A robot's navigation computer sits inside a box whose top is covered by the load deck, so it has to come out through the floor. This part closes that opening and carries the computer. Take the opening's centre as the origin.
- Opening: 116 mm in x, 150 mm in y.
- M4 threads in the floor at x = ±30, y = ±85, reached from below.
- Computer: 112 × 116 × 38 mm, 0.62 kg, with four M4 threads on a 75 mm square, centred at x = 0, y = −15. The rest of the opening is for its plugs.
- It has no fan and gives off 15 W, partly through its mounting face.
- Brackets under the floor begin at y = −118.
- 100 a year, dry indoor air.

Computer and cover come out as one piece if both are screwed to the same flat plate from below. Four 4.5 mm holes hold the plate to the floor and four hold the computer, and no fold is needed.

The plate is 124 × 188 mm. It overlaps the opening by 4 mm on each long side, which is enough to close it, and by 19 mm at each end, where the floor's threads lie. Its nearer end stays 24 mm from the brackets.

The load is only 6 N, so 2 mm sheet is ample. I choose 5052 aluminium because the computer's face lies on it and some of the 15 W can spread into the plate. It is cut by laser, with 6 mm corners, and powder coated.

The part in build123d (millimetres):

```python
"""Navigator plate. Closes the hatchway in the box's floor, and comes off downward with the navigator.
The origin is the robot's middle, so the opening's centre lies at x = 117, y = -10; z = 0 is the plate's underside"""

from build123d import *

M25, M3, M4, M5, M6, M10 = 2.5, 3, 4, 5, 6, 10
CLEAR = {M25: 2.9, M3: 3.4, M4: 4.5, M5: 5.5, M6: 6.6, M10: 10.5}  # ISO 273
THIN = 2
NAVIGATOR_AT = (117, -25)
NAVIGATOR_PITCH = 75
HATCHWAY_AT = (117, -10)
NAVIGATOR_PLATE = (124, 188)
NAVIGATOR_PLATE_BOLTS = [(30, 85)]
UP = (Align.CENTER, Align.CENTER, Align.MIN)
CUT = Mode.SUBTRACT


def rods(d, z0, z1, spots=((0, 0),), frame=Location(), mode=Mode.ADD):
    """Cylinders from z0 to z1 at the spots of a frame."""
    with Locations(*(frame * Pos(x, y, min(z0, z1)) for x, y in spots)):
        Cylinder(d / 2, abs(z1 - z0), align=UP, mode=mode)


def holes(d, z0, z1, spots=((0, 0),), frame=Location()):
    rods(d, z0, z1, spots, frame, CUT)


def four(spots):
    return [(a * x, b * y) for a in (-1, 1) for b in (-1, 1) for x, y in spots]


def shifted(spots, by):
    return [(x + by[0], y + by[1]) for x, y in spots]


NAVIGATOR_SPOTS, NAVIGATOR_PLATE_SPOTS = shifted(four([(NAVIGATOR_PITCH / 2, NAVIGATOR_PITCH / 2)]), NAVIGATOR_AT), shifted(four(NAVIGATOR_PLATE_BOLTS), HATCHWAY_AT)

with BuildPart() as plate:
    with BuildSketch(), Locations(HATCHWAY_AT):
        RectangleRounded(*NAVIGATOR_PLATE, 6)
    extrude(amount=THIN)
    holes(CLEAR[M4], 0, THIN, NAVIGATOR_PLATE_SPOTS + NAVIGATOR_SPOTS)

result = plate.part
```
